This is the main skin of a powered hood over a patrol robot's load bay. Places are along and above the pivot, with the lid down. Two arms carry it, their flat flanges 155 mm above the pivot, threaded M4 at -10, 95 and 200 mm, 56 mm either side of the middle. Separate nose and tail pieces close its ends and are screwed on from each flank, at (248, 35) and (309, 125), and at (-255, 134) and (-140, 88). The flanks lean in by 17 degrees to match the body. The bay's rim lies 40 mm below the pivot and must not be touched; a tower stands 416 mm ahead. The lid tilts up by 20 degrees, and a blocked nose meets up to 50 N. It lives outdoors, and 60 are made a year.

With flat flanks and sixty pieces a year, one folded sheet beats any mould. I use 2 mm 5052, laser-cut, bent along two edges and painted. The two bends make a channel, stiff enough over its length for a 50 N push without ribs.

The top is 164 mm wide and 610 mm long, and rests directly on the arms' flanges; six 4.5 mm holes take their screws. Each flank leans by 17 degrees and follows a faceted outline. Its lowest corner is 9 mm below the pivot, so the hood hangs 31 mm clear of the rim, and its foremost corner, at 337 mm, is well short of the tower.

Four more holes a side hold the nose and tail. Each flank also has two slits, 4 mm wide, too narrow for a fingertip.

The model, in OpenSCAD:

```openscad
// Lid shell.

$fn = 96;

CLEAR = 4.5;  // M4 clearance holes, ISO 273
SKIN = 2;  // sheet of the body, lid, skirts, bay and cover
LEAN = 17;
LID_TOP = 157;
LID_TOP_Y = 82;
LID_SIDE = [[-308, LID_TOP], [-308, 144], [-150, 80], [10, 13], [217, -9], [337, 103], [302, 152], [302, LID_TOP]];  // it meets its bend square at both ends
LID_SLITS = [[[-174, 115], [14, 99]], [[-79, 124], [45, 121]]];
NOSE_SCREWS = [[248, 35], [309, 125]];
TAIL_SCREWS = [[-255, 134], [-140, 88]];
LID_SCREWS = [for (x = [-10, 95, 200]) [x, 56]];
SLIT_W = 4;  // no fingertip enters it (ISO 13857)

radius = SKIN;  // inside of the bends
corner = 2;
face_radius = radius + SKIN;
back = face_radius * tan((90 - LEAN) / 2);  // from the sharp edge to the start of the bend
start = LID_SIDE[0].x;
length = LID_SIDE[len(LID_SIDE) - 1].x - start;
eps = 0.01;

// A place of the side view on the leaning side, measured along the slope from its top edge.
function on_flank(p) = [p.x, (p.y - LID_TOP) / cos(LEAN)];

// An arc of the bend's section, from the leaning side up to the top.
function bend(r, steps = 24) = [
    for (i = [0:steps])
        let (a = LEAN + (90 - LEAN) * i / steps)
        [LID_TOP_Y - back + r * cos(a), LID_TOP - face_radius + r * sin(a)]
];

function reversed(points) = [for (i = [len(points) - 1:-1:0]) points[i]];

// Half of the top with its bend, seen along the robot.
module half_section() {
    outer = bend(face_radius);
    inner = bend(radius);
    lap = eps * [sin(LEAN), -cos(LEAN)];
    polygon(concat(
        [outer[0] + lap],
        outer,
        [[-eps, LID_TOP], [-eps, LID_TOP - SKIN]],
        reversed(inner),
        [inner[0] + lap]
    ));
}

module top() {
    difference() {
        translate([start, 0, 0])
            rotate([90, 0, 90])
                linear_extrude(length)
                    for (m = [0, 1])
                        mirror([m, 0])
                            half_section();
        for (m = [0, 1], p = LID_SCREWS)
            mirror([0, m, 0])
                translate([p.x, p.y, LID_TOP - SKIN - eps])
                    cylinder(d = CLEAR, h = SKIN + 2 * eps);
    }
}

module flank_outline() {
    difference() {
        offset(r = corner)
            offset(delta = -corner)
                polygon([for (p = LID_SIDE) on_flank(p)]);
        // the bend takes the upper edge
        translate([start - 1, -back])
            square([length + 2, back + 1]);
        for (slit = LID_SLITS)
            hull()
                for (p = slit)
                    translate(on_flank(p))
                        circle(d = SLIT_W);
        for (p = concat(NOSE_SCREWS, TAIL_SCREWS))
            translate(on_flank(p))
                circle(d = CLEAR);
    }
}

// The lid's leaning side; the metal lies inward from its outer face.
module lid_flank() {
    translate([0, LID_TOP_Y, LID_TOP])
        rotate([90 + LEAN, 0, 0])
            linear_extrude(SKIN)
                flank_outline();
}

union() {
    top();
    for (m = [0, 1])
        mirror([0, m, 0])
            lid_flank();
}
```
